- Two of these hold the foot of a hydraulic ram on the cross beam of a scissor lift.
- Datum: the axis of the ram's 35 mm pin.
- The beam is a solid bar, 120 mm long in the ram's direction and 60 mm high. Its front face is 3 mm behind the pin axis and its underside 39 mm above it.
- The ram's eye is 46 mm wide and needs a little side float between the pair.
- The ram pushes the foot backwards and slightly down, 14 to 22 degrees from the beam's long side. At the relief valve's setting it pushes with 100 kN, half on each lug.
- 48 a year; 100,000 lifts.

The push runs backwards under the beam, so the lug should hook in front of it. I cut it from 15 mm S355 plate by laser.

Its edge seats on the front face over the full 60 mm and on the underside for 70 mm. The push presses the front finger against the beam, and the welds mainly hold the tilting moment. Level with the underside the plate is 96 mm long, and its middle lies 25 mm behind the pin. At 22 degrees each lug takes 46 kN backwards and 19 kN downwards: 46 kN x 39 mm + 19 kN x 25 mm on 22,900 mm³ gives 99 MPa, and the downward pull on 1,440 mm² adds 13 MPa. That makes 112 MPa at the front edge, under a third of the yield point of S355.

Round the pin the outline has a 32 mm radius, with straight tangents to the fingers. The hole is cut small and bored to 35.25 mm, with 1 mm chamfers on both sides. Between the chamfers the pin presses on it with 50 kN / (35 x 13) = 110 MPa. All lugs of a beam are lined up on a mandrel for welding, so they can be bored first.

The part in CadQuery (millimetres):

```python
"""Foot lug."""

import math
import cadquery as cq

BORE_EDGE = 1
LOWER_BEAM, LOWER_BEAM_AT = (120, 60), (860, 14)  # the beam's section and its middle; this and RAM_FOOT, the ram's pin, are measured from the centre pin of the scissors, along and across the arms
RAM_FOOT = (797, -55)
LUG_T = 15
LUG_R = 32
LUG_FINGER = 10
LUG_REACH = 70
LUG_HOLE = 35.25


def polar(r, degrees):
    return (r * math.cos(math.radians(degrees)), r * math.sin(math.radians(degrees)))


def tangent(r, point, side):
    """Where a line from point touches the circle r about the origin."""
    return polar(r, math.degrees(math.atan2(point[1], point[0]) + side * math.acos(r / math.hypot(*point))))


def pin_plate(outline, t, hole):
    """A plate with a pin's hole at its origin, led in from both sides."""
    return (
        outline.moveTo(0, 0)
        .circle(hole / 2)
        .extrude(t)
        .edges(cq.selectors.RadiusNthSelector(0))
        .chamfer(BORE_EDGE)
    )


face, under = (LOWER_BEAM_AT[k] - LOWER_BEAM[k] / 2 - RAM_FOOT[k] for k in (0, 1))
high, low = (face - LUG_FINGER, under + LOWER_BEAM[1]), (face + LUG_REACH, under - LUG_FINGER)
outline = (
    cq.Workplane("XY")
    .moveTo(*tangent(LUG_R, low, -1))
    .lineTo(*low)
    .lineTo(low[0], under)
    .lineTo(face, under)
    .lineTo(face, high[1])
    .lineTo(*high)
    .lineTo(*tangent(LUG_R, high, 1))
    .threePointArc((0, -LUG_R), tangent(LUG_R, low, -1))
    .close()
)

result = pin_plate(outline, LUG_T, LUG_HOLE)
```
